A robot's circuit board is also its chassis, and this bracket hangs the outer side of a gearbox from the board's edge. It must come off sideways once the gearbox screws are out, without soldering.

Origin on the wheel axle; x rearward, z up, mm.
- Board: 1.6 thick, underside at z 13.6. Its edge has a notch from x -25.56 to -8.04, 2.4 deep, with the corners of its mouth rounded 0.3.
- Gearbox: flat face against the bracket, M3 holes at (-20.6, ±8.75), and a locating peg 4 across and 2 high at (-11.15, 0).
- The gearbox face lies 1.6 inside the board's edge. The tyre turns 6.6 outside that face, and the wheel's hub, 9.9 across, 2.1 outside it.
- The shaft is 6.8 across at the origin.

When someone leans on the robot, the bracket pushes up on the board with 35 N. Yearly need: 10,000.

With only 1.6 mm between the gearbox face and the board's edge, a flat plate is the natural shape. FR4 of that thickness is stiff and can be routed on the same panels as circuit boards, so it needs no tool of its own.

The plate is 23 wide and 30.6 high. A 1.85 slot enters from each side at the board's height and leaves a 16.4 neck. The neck slides into the notch, and the board's edges slide into the slots, which then hold the plate up, down, fore and aft. The fit along x is about 0.1 at each end with the board midway in the slots.

About 2.7 of board sits in each slot, but the two don't share the load evenly. The wheel pushes up at the axle, behind both, so the rear slot can take 35 × 25.6 / 17.5 = 51 N while the front one presses the board down. Nor does the board lie flat: its lower corner meets the slot's round end 0.075 above the floor. The notch's rounded mouth leaves 1.3 of that corner beside the plate, so 51 N is 39 N/mm, which FR4 at some 250 MPa carries on a strip 0.16 wide. The corner is dented, but holds. Two 3.2 holes take the gearbox screws, which also stop the plate from sliding out, and a 4.3 hole clears the peg. The rear edge ends 5.3 ahead of the axle, 1.9 clear of the shaft. It also passes 0.4 ahead of the hub, which turns only 0.5 outside the plate, so the plate can grow a little rearward or thicker there, but not both.

The model, in CadQuery:

```python
"""Outer motor plate."""

import cadquery as cq

tyre_d = 66
axle_z = tyre_d / 2
caster_height = 20
pcb = 1.6
nylon_length = 25
m3_hole = 3.2
line_z = caster_height
main_z = line_z + pcb + nylon_length
mount_x = -20.6
mount_pitch = 17.5
peg_d = 4
module = 0.5
small_teeth = 15
large_teeth = 30
centre_closing = 0.1  # under load the gears part again by their bearings' play
middle_x = centre_closing - module * (small_teeth + large_teeth) / 2
plate_bottom, plate_top, plate_r = 21.4, 52, 1.5
outer_plate_x, outer_neck_x = (-28.3, -5.3), (-25, -8.6)
plate_slot = 1.85


def mount_holes():
    return [(mount_x, y) for y in (-mount_pitch / 2, mount_pitch / 2)]


def outer_plate():
    """Slides sideways into the main board's edge, which its slots hold up and down and fore and aft; it comes off with the two screws. Y is the height over the axle."""
    (x0, x1), slot_y = outer_plate_x, main_z + plate_slot / 2 - axle_z
    return (
        cq.Workplane("XY")
        .moveTo((x0 + x1) / 2, (plate_bottom + plate_top) / 2 - axle_z)
        .rect(x1 - x0, plate_top - plate_bottom)
        .extrude(pcb)
        .edges("|Z")
        .fillet(plate_r)
        .pushPoints([(outer_neck_x[0] - 4, slot_y), (outer_neck_x[1] + 4, slot_y)])
        .slot2D(8, plate_slot)
        .cutBlind(pcb)
        .pushPoints([(middle_x, 0)])
        .circle((peg_d + 0.3) / 2)
        .cutBlind(pcb)
        .pushPoints(mount_holes())
        .circle(m3_hole / 2)
        .cutBlind(pcb)
    )


result = outer_plate()
```
